- Closes the palm side of a robot hand. Objects are pressed on it: 0.5 kg, with about 10 N from the fingers.
- Datum: wrist axis, x toward the thumb, z toward the fingertips. The back half of the body meets it on a flat plane; depths count from there.
- Five 2 mm screws, 12 mm long, enter the back half at (x, z) = (-28, 154.4), (39.3, 146.2), (-43.4, 124), (-27, 78.8), (26.5, 77). Pegs 3.6 mm wide and 1.2 high surround the second and third.
- Finger base axes lie in the plane at (29.4, 172.3), (7.3, 179.5), (-17.5, 168.5), (-41.5, 151), splayed 9.5, 0, -6 and -16 degrees. Fingers 17 mm wide fold 90 degrees toward it.
- The thumb's root sweeps z 90 to 136, from x = 6 outward.
- Drives inside reach 12.1 mm deep.
- Each finger's mount reaches 4.8 mm deep at its axis; the index finger's has an angle sensor and reaches 5.5. The strap that bends the finger, 2.5 mm wide, leaves the mount 10.3 mm deep with the finger straight and runs on into the palm; a bent finger pulls it deeper, and it then presses on the cover.
- The wrist neck at z = 68 is 54.6 mm wide and 14.5 deep.
- 20 a year, indoors.

The cover must clear drives, fingers and thumb, yet give objects a smooth face. I print it in PLA on its parting face: the plane comes out flat, and supports stay inside.

The wall is 2.2 mm and follows the swells of the palm, so the inside gains room where the outside rises. The mound under the index finger stays solid. Scallops at the top let the fingers fold, and ears between them close round the finger mounts.

The thumb opening runs from z = 85.8 to about 141, a few millimetres beyond the thumb's sweep. Its lower edge ends in a land, because a feather edge would not print.

The pegs locate the cover. One hole is round and the other a slot, which takes up printing error between them. The screw holes are therefore wide, at 2.6 mm. Four head recesses near the palm's sides run out in a point, again to avoid thin edges.

The model, in FreeCAD:

```python
"""Front cover. The origin is on the wrist axis; the flat plane toward the back half is y = -5, and the palm faces -y."""

import math
import FreeCAD as App
import Part
from FreeCAD import Vector

TAPPER = 2
SCREW_HOLES = {TAPPER: (4.4, 2.3, 1.6)}
COVER_SCREW = 12
PLAY = 0.2
FAR = 60
PEG_L = 1.2
WIDE_HOLE, PEG_SLOT = 2.6, 1  # ISO 273 coarse, where pegs locate a piece
PIVOT_HEAD, PIVOT_HEAD_T, PIVOT_SEAT = 5.6, 0.9, -6.5  # the head lies in the far cheek
PIVOT_START, PIVOT_END = -6.6, 9.2  # the ends of a finger's base pivot, along its axis
FORK = 4.9
STOP = 4.5
HOUSING_X = 9
HOUSING_TOP = 8.9
POT_FLOOR = 6.8
POT_W = 11
POT_SHOULDER = 2.5
POT_NOSE = 6.5
POT_TIP = 1.8
POT_WIRES = -6.5
TERMINAL_W = 1.2
WIRE_SLOT = 1.1
WASHER_D = 6.7
SHOULDER_GAP = 0.3
FINGER_Y = -5
FINGERS = {"index": (29.4, 172.3, 9.5), "middle": (7.3, 179.5, 0), "ring": (-17.5, 168.5, -6), "little": (-41.5, 151, -16)}  # knuckle x, z, splay
SENSED = ("index",)
EAR_TOP = 8
KNUCKLE_X, KNUCKLE_BACK, KNUCKLE_FOOT, KNUCKLE_CHEEK = -PIVOT_SEAT, 7.5, 12.5, 4.8
KNUCKLE_WINDOW = 7
EAR_ROWS = [(-14, -8.8, 8.8, -7.8, 7.8, 3.5), (0, -8.8, 8.8, -7.8, 7.8, 3.5), (4.5, -8.7, 8.7, -7.8, 7.8, 3.5), (7, -8.2, 8.2, -7.6, 7.6, 3.4), (8.5, -6.8, 6.8, -7, 7, 3.2)]
EAR_FRONT, EAR_ROUND = 6.5, 5.5
POT_EAR, POT_EAR_ROUND = [(-7.2, 3), (-4.6, 7), (-1.5, HOUSING_TOP), (0, HOUSING_TOP)], 4  # the cover's half of the index knuckle's sensor housing
BAY_X, BAY_STEP, SCREW_ROOM, BAY_WALL = (-8.6, 10.8), -4.5, 2.5, 1.2  # a finger's room between two webs, and the z of the step beside its scallop
SCALLOP_R, SCALLOP_Z = 9.1, -1.4  # a scallop runs out of the bay's far side, and so leaves room for the link's ramp on the thumb's side
STRAP_CHUTE, CHUTE_X, CHUTE_R = [(-11.8, -8), (-10.5, -12), (-11, -16), (-11, -22)], 2.4, 6  # into the palm, open at the parting; a bent finger's strap runs on its round
SIDE_GROOVE = 1.2  # half width of the way for the index knuckle's own three wires
SEAT_WALL = 1.8
NECK_Z, NECK, PALM_WALL, PARTING = 68, (-27.3, 27.3, -19.5, 20.5), 2.2, FINGER_Y
PALM_ROWS = [(NECK_Z, 0, *NECK, 2.4, 2.6), (73, 0, -28.5, 29, -20, 21, 2.4, 2.6), (79, 0, -32, 31, -21, 21.5, 2.4, 2.7), (86, 0, -38.5, 36.5, -22, 22, 2.5, 2.9),
             (93, 0, -44, 41, -22.5, 23, 2.8, 3.2), (102, 0, -46, 44, -22.5, 23.4, 3.2, 3.9), (115, 0.05, -47, 46, -21.5, 23.4, 3.9, 4.9), (130, 0.25, -47.3, 46.2, -20.5, 23.4, 4.4, 5.4),
             (146, 0.5, -47.8, 45, -20.3, 23.4, 4.2, 5.2), (155, 0.66, -48.2, 43.5, -20.3, 22.6, 3.8, 4.5), (162, 0.8, -48.6, 39.6, -20, 19, 3.7, 4.1), (169.5, 0.93, -49.4, 38.5, -17.6, 12, 3.7, 4.4),
             (176, 1, -50.2, 37.8, -14.3, 5.2, 3.7, 4.2), (183, 1, -49.8, 36, -9, 0, 3, 3)]
CREST, ROOM_TOP = 181.5, 165.5
SECTIONS, FRONT_POINTS, BACK_POINTS, FRONT_SPREAD, SWELL_FADE = 34, 28, 20, 1.2, 0.7  # of the loft; swells fade over this share of the front's depth
ARCH = [(-52, -31), (-41.5, -28), (-29, -18.5), (-17.5, -11), (-5, -3.5), (7, 0), (19, -1.5), (29, -7), (50, -15)]  # x, drop of the knuckle line
SWELLS = [(-30, 106, 13, 20, 0, 1.7), (-24, 92, 13, 5, 0, 0.7),  # the heel and its foot
          (-32, 122, 14, 4.5, 0, 0.45), (-31, 109, 14, 4.5, 0, 0.45), (-28, 98, 14, 4, 0, 0.3),  # three faint rolls across it
          (-1, 103, 8, 13, 0, 1.8), (-10, 118, 8, 5.5, 40, -1.4),  # the thumb's rim and the hollow beside it
          (-1, 161.5, 19, 6.5, 4, 3), (19, 165.5, 9, 5.5, 25, 1.8), (41, 150, 8, 6, 0, -1.5)]  # the pad under the fingers, and the dip under the index mound
MOUND = (37, 161.5, 5.5, 5.5, 0, 3.8)  # the index mound is solid
WEBS = [((-12.4, 9, -9, 5.4, 2.3), (-12.6, 9, -14, 6.6, 2.3)), ((-14.2, 9, -14, 9, 2.6), (-12.6, 9, -18, 7.2, 2.4)), ((-12, 7.8, -18, 5.6, 5), (-11.6, 7.8, -13, 12.2, 5))]
WEB_ENDS = (5, -2.5)  # x of those sections
OPENING_TOP, OPENING_FOOT = 138, 85.8
OPENING_LAND = (0.6, 22, 3)  # the flared wall under the opening ends in a land instead of an edge: how far it is cut back, from which x, and how deep
FRONT_OPENING = [(42, OPENING_TOP), (30.5, 140.6), (16, 137.1), (5, 125.7), (0, 108.6), (5, 94), (11, 88.6), (19, OPENING_FOOT)]
COVER_SCREWS = [(-28, -13.6, 154.4), (39.3, -11.3, 146.2), (-43.4, -12.4, 124), (-27, -9, 78.8), (26.5, -8, 77)]
RECESS_TIPS = (25, 180, 215, -25)  # at the palm's sides the recesses run out in a point, at these headings, and leave no feather edge
BOSS_D, PEG_BOSS_D, COVER_PEG_D, PEGGED = 6.2, 6.8, 3.6, (1, 2)  # two of the cover screws' bosses take the back half's pegs


def finger_at(name):
    x, z, splay = FINGERS[name]
    return App.Placement(Vector(x, FINGER_Y, z), App.Rotation(Vector(0, 1, 0), splay))


ALONG_AXIS = App.Placement(Vector(0, 0, 0), App.Rotation(Vector(1, 1, 1), 120))  # x, y, z become y, z, x


def placed(shape, at):
    return shape.transformed(at.toMatrix())


def block(x, y, z):
    """A box between two limits on each axis; one number stands for that much to each side."""
    limits = [sorted(v) if isinstance(v, tuple) else (-v, v) for v in (x, y, z)]
    return Part.makeBox(*(high - low for low, high in limits), Vector(*(low for low, _ in limits)))


def rod(start, end, d):
    way = Vector(*end) - Vector(*start)
    return Part.makeCylinder(d / 2, way.Length, Vector(*start), way)


def prism(edges, way):
    return Part.Face(Part.Wire(edges)).extrude(way)


def across(corners, x0, x1, rounds=()):
    """A side profile of (y, z) corners, from x0 to x1; rounds are (corner number, radius)."""
    points = [Vector(x0, y, z) for y, z in corners]
    radii = dict(rounds)
    edges, ends = [], []
    for k, corner in enumerate(points):
        if k not in radii:
            ends.append((corner, corner))
            continue
        r = radii[k]
        a = (points[k - 1] - corner).normalize()
        b = (points[(k + 1) % len(points)] - corner).normalize()
        half = a.getAngle(b) / 2
        start, end = corner + a * (r / math.tan(half)), corner + b * (r / math.tan(half))
        middle = corner + (a + b).normalize() * (r / math.sin(half) - r)
        edges.append(Part.Arc(start, middle, end).toShape())
        ends.append((start, end))
    for (_, start), (end, _) in zip(ends, ends[1:] + ends[:1]):
        edges.append(Part.makeLine(start, end))
    return prism(Part.sortEdges(edges)[0], Vector(x1 - x0, 0, 0))


def between(rows, share):
    """The row at a share of the way through the rows, on curves that never overshoot them."""
    steps = [math.dist(a[:1] + a[-5:-1], b[:1] + b[-5:-1]) for a, b in zip(rows, rows[1:])]
    return blend(rows, steps, share * sum(steps))


def blend(rows, steps, s):
    rates = [[(v - u) / h for u, v in zip(a, b)] for a, b, h in zip(rows, rows[1:], steps)]
    slopes = [rates[0], *([2 * p * q / (p + q) if p * q > 0 else 0 for p, q in zip(a, b)] for a, b in zip(rates, rates[1:])), rates[-1]]
    k = 0
    while k < len(steps) - 1 and s > steps[k]:
        s, k = s - steps[k], k + 1
    t, h = s / steps[k], steps[k]
    return [(1 + 2 * t) * (1 - t) ** 2 * a + t * (1 - t) ** 2 * h * p + t * t * (3 - 2 * t) * b + t * t * (t - 1) * h * q for a, b, p, q in zip(rows[k], rows[k + 1], slopes[k], slopes[k + 1])]


def full(angle, n):
    """A point of the unit outline of fullness n: 2 is a circle, 5 nearly a square."""
    c, s = math.cos(angle), math.sin(angle)
    r = (abs(c) ** n + abs(s) ** n) ** (-1 / n)
    return r * c, r * s


def spline(points):
    curve = Part.BSplineCurve()
    curve.interpolate(points)
    return curve.toShape()


def clamped_spline(points, first, last):
    """A cubic spline with one unit of parameter from point to point, and these derivatives at its ends."""
    n = len(points) - 1
    pivots = [2.0] + [4.0] * (n - 1) + [2.0]
    bends = [(points[1] - points[0] - first) * 6]
    bends += [(points[k - 1] - points[k] * 2 + points[k + 1]) * 6 for k in range(1, n)]
    bends.append((last - points[n] + points[n - 1]) * 6)
    for k in range(1, n + 1):
        bends[k] = bends[k] - bends[k - 1] * (1 / pivots[k - 1])
        pivots[k] -= 1 / pivots[k - 1]
    bends[n] = bends[n] * (1 / pivots[n])
    for k in range(n - 1, -1, -1):
        bends[k] = (bends[k] - bends[k + 1]) * (1 / pivots[k])
    poles = [points[0], points[0] + first * (1 / 3)]
    poles += [points[k] - bends[k] * (1 / 6) for k in range(1, n)]
    poles += [points[n] - last * (1 / 3), points[n]]
    curve = Part.BSplineCurve()
    curve.buildFromPolesMultsKnots(poles, [4] + [1] * (n - 1) + [4], [float(k) for k in range(n + 1)], False, 3)
    return curve.toShape()


def loft(wires):
    return Part.makeLoft(wires, True, False, False, 8)


def oval(z, x0, x1, y0, y1, n):
    spots = [full(math.pi / 2 + k * math.pi / 10, n) for k in range(20)]
    points = [Vector((x0 + x1 + u * (x1 - x0)) / 2, (y0 + y1 + v * (y1 - y0)) / 2, z) for u, v in spots]
    curve = Part.BSplineCurve()
    curve.interpolate(Points=points, PeriodicFlag=True, Parameters=[float(k) for k in range(21)])
    return Part.Wire([curve.toShape()])


def skin(rows):
    """A smooth solid along z through the rows."""
    count = 2 * len(rows)
    return loft([oval(*between(rows, k / count)) for k in range(count + 1)])


def cheek(x0, x1, gap=0):
    """A knuckle's round-topped cheek, or its pocket."""
    r, low = KNUCKLE_CHEEK + gap, -KNUCKLE_WINDOW
    return across([(-r, low), (r, low), (r, r), (-r, r)], x0, x1, rounds=[(2, r - 0.1), (3, r - 0.1)])


def pot_plate(gap):
    """The outline of the plate under the index knuckle's potentiometer."""
    w, nose, low = POT_W / 2 + gap, POT_NOSE + gap, POT_WIRES - WIRE_SLOT - gap
    return [(-w, low), (w, low), (w, POT_SHOULDER), (POT_TIP, nose), (-POT_TIP, nose), (-w, POT_SHOULDER)]


def arch(x):
    return blend(ARCH, [b[0] - a[0] for a, b in zip(ARCH, ARCH[1:])], x - ARCH[0][0])[1]


def swell(x, z, at_x, at_z, long, wide, slope, height):
    c, s = math.cos(math.radians(slope)), math.sin(math.radians(slope))
    along, over = (x - at_x) * c + (z - at_z) * s, (z - at_z) * c - (x - at_x) * s
    return height * math.exp(-(along / long) ** 2 - (over / wide) ** 2)


def palm_section(swells, z, share, x0, x1, y0, y1, n_front, n_back):
    """A section of the palm; it rises with its share of the arch of the knuckles, and the swells push its front out."""
    mid, half = min(0, (y0 + y1) / 2 + 1), (x1 - x0) / 2
    front, back = [], []
    for k in range(FRONT_POINTS + 1):
        angle = math.pi * k / FRONT_POINTS
        u, v = full(math.atan2(FRONT_SPREAD * math.sin(angle), -math.cos(angle)), n_front)
        x, y = x0 + half * (1 + u), mid - v * (mid - y0)
        out = Vector(math.copysign(abs(u) ** (n_front - 1), u) / half, -abs(v) ** (n_front - 1) / (mid - y0), 0).normalize()
        high = z + share * arch(x)
        push = sum(swell(x, high, *s) for s in swells) * math.sin(math.pi / 2 * min(1, v / SWELL_FADE)) ** 2
        front.append(Vector(x, y, high) + out * push)
    for k in range(BACK_POINTS + 1):
        u, v = full(math.pi * k / BACK_POINTS, n_back)
        x = x0 + half * (1 + u)
        back.append(Vector(x, mid + v * (y1 - mid), z + share * arch(x)))
    return Part.Wire([clamped_spline(p, Vector(0, p[1].y - p[0].y, 0), Vector(0, p[-1].y - p[-2].y, 0)) for p in (back, front)])


def palm_body(rows, swells, top, share):
    """A solid through the rows, cut off along the arch at the height top."""
    rows = [*rows, (rows[-1][0] + 14, 0, *rows[-1][2:])]
    steps = [b[0] - a[0] for a, b in zip(rows, rows[1:])]
    body = loft([palm_section(swells, *blend(rows, steps, sum(steps) * k / SECTIONS)) for k in range(SECTIONS + 1)])
    crest = [Vector(x, -FAR, top + share * drop) for x, drop in ARCH]
    over = Part.makePolygon([crest[-1], Vector(FAR, -FAR, 250), Vector(-FAR, -FAR, 250), crest[0]])
    return body.cut(prism([spline(crest), over], Vector(0, 2 * FAR, 0)))


def palm_room():
    rows = []
    for k, (z, share, x0, x1, y0, y1, *n) in enumerate(PALM_ROWS[:-2]):
        low, high = PALM_ROWS[max(k - 1, 0)], PALM_ROWS[k + 1]
        walls = [PALM_WALL * math.hypot(1, (high[i] - low[i]) / (high[0] - low[0])) for i in range(2, 6)]
        rows.append((z - (k == 0), share, x0 + walls[0], x1 - walls[1], y0 + walls[2], y1 - walls[3], *n))
    return palm_body(rows, SWELLS, ROOM_TOP, 0.9)


def knuckle_line():
    """The webs between the fingers, and the ears that rise out of them round the knuckles' far cheeks."""
    names = list(FINGERS)[::-1]
    ear = skin(EAR_ROWS).common(block((-FAR, 0), FAR, FAR))
    webs = [loft([placed(oval(x, *row), finger_at(name) * ALONG_AXIS) for name, x, row in zip(names[k:], WEB_ENDS, rows)]) for k, rows in enumerate(WEBS)]
    return webs[0].multiFuse(webs[1:] + [placed(ear, finger_at(name)) for name in FINGERS])


def finger_bay(name):
    """What a finger needs of the cover: room to swing, its knuckle's pocket, and the way for strap and wires."""
    sensed, (far, near), fork = name in SENSED, BAY_X, FORK + PLAY
    cheek_x, cheek_y, sill = KNUCKLE_X + SHOULDER_GAP, KNUCKLE_CHEEK + PLAY, PLAY - KNUCKLE_WINDOW

    # the scallop, open upward on the far side
    x, slant = far + SCALLOP_R, SCALLOP_R * math.sqrt(0.5)
    top = Vector(x, 0, SCALLOP_Z + SCALLOP_R)
    side = Vector(far, 0, SCALLOP_Z)
    scallop = prism([Part.Arc(side, Vector(x + slant, 0, SCALLOP_Z - slant), top).toShape(),
                     Part.makePolygon([top, Vector(x, 0, FAR), Vector(far, 0, FAR), side])], Vector(0, -FAR, 0))
    scallop = scallop.cut(block((-FAR, -fork), (-EAR_FRONT, FAR), FAR))
    if sensed:
        scallop = scallop.cut(block((fork, FAR), (-HOUSING_TOP, FAR), FAR))

    over_ear = [(-FAR, 0), (-EAR_FRONT, 0), (-EAR_FRONT, EAR_TOP), (0, EAR_TOP), (0, FAR), (-FAR, FAR)]
    room = [across(over_ear, far, 0, rounds=[(2, EAR_ROUND)])]
    if sensed:
        room += [
            across(pot_plate(PLAY), 0, FAR),
            block((0, FAR), (-WIRE_SLOT, 0), (0, POT_NOSE + TERMINAL_W)),
            block((0, POT_FLOOR + PLAY), SIDE_GROOVE, (-KNUCKLE_FOOT - 2 * SEAT_WALL, 0)),
        ]
    else:
        room += [
            block((0, near), (-FAR, 0), (BAY_STEP, FAR)),
            block((0, near), (-cheek_y, KNUCKLE_BACK), (-KNUCKLE_WINDOW - PLAY, FAR)),
            rod((0, 0, 0), (PIVOT_END + SCREW_ROOM, 0, 0), WASHER_D + 4 * PLAY),
        ]
    chute = [(KNUCKLE_BACK, STRAP_CHUTE[0][1]), *STRAP_CHUTE, (KNUCKLE_BACK, STRAP_CHUTE[-1][1])]
    room += [
        block(fork, FAR, (-STOP, FAR)),
        cheek(-cheek_x, 0, PLAY),
        rod((0, 0, 0), (PIVOT_START - PIVOT_HEAD_T - SHOULDER_GAP, 0, 0), PIVOT_HEAD + 2 * PLAY),
        block(cheek_x, (-cheek_y, KNUCKLE_BACK), (-KNUCKLE_FOOT - PLAY, sill)),
        block(fork, (-cheek_y, KNUCKLE_BACK), (sill, 0)),
        across(chute, -CHUTE_X, CHUTE_X, rounds=[(2, CHUTE_R)]),
    ]
    return placed(scallop.multiFuse(room).removeSplitter(), finger_at(name))


def boss(x, z, d):
    """A screw's boss, joined to the palm's nearer side."""
    r, out = d / 2, math.copysign(FAR, x)
    low, high = Vector(x, -FAR, z - r), Vector(x, -FAR, z + r)
    return prism([Part.Arc(low, Vector(x - math.copysign(r, x), -FAR, z), high).toShape(),
                  Part.makePolygon([high, Vector(out, -FAR, z + r), Vector(out, -FAR, z - r), low])], Vector(0, 2 * FAR, 0))


def palm_half(palm_skin):
    """The wall on the front side of the parting, with the bosses that stand in its room."""
    seat = block((BAY_X[0] - SEAT_WALL, BAY_X[1] + BAY_WALL), FAR, (-KNUCKLE_FOOT - SEAT_WALL, 0))
    solid = [placed(seat, finger_at(name)) for name in FINGERS]
    solid += [boss(x, z, PEG_BOSS_D if k in PEGGED else BOSS_D) for k, (x, _, z) in enumerate(COVER_SCREWS)]
    room = palm_room().cut(solid)

    ear = across([(POT_EAR[0][0], -KNUCKLE_FOOT), *POT_EAR, (0, -KNUCKLE_FOOT)], 0, HOUSING_X, rounds=[(k, POT_EAR_ROUND) for k in (1, 2, 3)])
    half = palm_skin.fuse(knuckle_line()).fuse(placed(ear, finger_at("index")))
    half = half.common(block(FAR, (PARTING, -FAR), (0, 4 * FAR)))
    return half.cut([room, *map(finger_bay, FINGERS)])


def opening(edge):
    points = [Vector(x, -FAR, z) for x, z in edge]
    side = Part.makePolygon([points[-1], Vector(FAR, -FAR, OPENING_FOOT), Vector(FAR, -FAR, OPENING_TOP), points[0]])
    return prism([spline(points), side], Vector(0, FAR, 0))


def opening_land(palm_skin):
    land, start, depth = OPENING_LAND
    rim = Part.makePlane(FAR, 2 * FAR, Vector(start, -FAR, OPENING_FOOT))
    rim = rim.cut(palm_skin.translated(Vector(-land, 0, 0))).Faces[0]
    return rim.translated(Vector(0, 0, -depth)).extrude(Vector(0, 0, 2 * depth))


def pointed_recess(at, heading):
    """A screw head's recess that runs out in a point."""
    r = SCREW_HOLES[TAPPER][0] / 2
    slant = r * math.sqrt(0.5)
    start, end = Vector(0, 0, r), Vector(r, 0, 0)
    recess = prism([Part.Arc(start, Vector(-slant, 0, -slant), end).toShape(),
                    Part.makePolygon([end, Vector(r, 0, r), start])], Vector(0, -FAR, 0))
    return placed(recess, App.Placement(Vector(*at), App.Rotation(Vector(0, 1, 0), 45 - heading)))


def peg_holes(first, second, d, length=PEG_L):
    """The first peg has a round hole, and the second one a slot that points at the first."""
    wide = d + 1.5 * PLAY
    deep = Vector(0, -length - PLAY, 0)
    along = (second - first).normalize()
    side = along.cross(Vector(0, 1, 0)) * (wide / 2)
    reach, tip = along * (PEG_SLOT / 2), along * ((wide + PEG_SLOT) / 2)
    a, b = second + reach + side, second + reach - side
    c, e = second - reach - side, second - reach + side
    slot = prism([Part.Arc(a, second + tip, b).toShape(), Part.makeLine(b, c),
                  Part.Arc(c, second - tip, e).toShape(), Part.makeLine(e, a)], deep)
    return [Part.makeCylinder(wide / 2, length + PLAY, first, deep), slot]


palm_skin = palm_body(PALM_ROWS, [*SWELLS, MOUND], CREST, 1)
part = palm_half(palm_skin)
part = part.cut(opening(FRONT_OPENING))
part = part.cut(opening_land(palm_skin))

# head recesses and clearance holes
x, y, z = COVER_SCREWS[0]
part = part.cut(rod((x, y, z), (x, y - FAR, z), SCREW_HOLES[TAPPER][0]))
for at, heading in zip(COVER_SCREWS[1:], RECESS_TIPS):
    part = part.cut(pointed_recess(at, heading))
for x, y, z in COVER_SCREWS:
    part = part.cut(rod((x, y - FAR, z), (x, y + COVER_SCREW, z), WIDE_HOLE))

cover_pegs = [Vector(COVER_SCREWS[k][0], PARTING, COVER_SCREWS[k][2]) for k in PEGGED]
for hole in peg_holes(*cover_pegs, COVER_PEG_D):
    part = part.cut(hole)

result = part.removeSplitter()
Part.show(result)
```
